Battery packs in a cargo drone must not knock lengthwise in their box, even at 3 g, though they vary by a millimetre in length. Each pack weighs 3.6 kg and has one cushion at each end, on a flat seat 82 mm wide and 13 mm high, with a gap of 5.6 mm between seat and pack; air openings above the seat must stay free. The crew shut the door against the cushions by hand, and four per aircraft make 400 a year.

The cushion has to push at all times and still give, so it is foam, thicker than its gap. At 8 mm free and 5.6 mm fitted it is squeezed by 30%. If a pack is 1 mm long or short, each end changes by half of that and the squeeze stays between 24 and 36%, so both cushions press on any pack at rest.

The face is 80 x 11 mm, which leaves 1 mm of seat all round for placing it and keeps it out of the air openings. At 3 g the pack adds 3.6 x 29.4 = 106 N. Over 880 mm² that is 0.12 MPa, so the foam grade must be tested at this pressure. It must stay at least 4.2 mm thick there: with a pack 1 mm short, the two gaps add up to 12.2 mm, and the far cushion fills 8 mm of that at most. A softer foam lets the pack come loose and knock.

It is a plain rectangle with 2 mm corners, laser-cut from 8 mm sheet. Both faces are alike, so it can't be glued on the wrong way round.

CAD program (CadQuery, mm):

```python
"""Pack buffer."""

import cadquery as cq

BUFFER_SIZE = (80, 11, 8)

result = (
    cq.Workplane("XY")
    .box(*BUFFER_SIZE, centered=(True, True, False))
    .edges("|Z")
    .fillet(2)
)
```
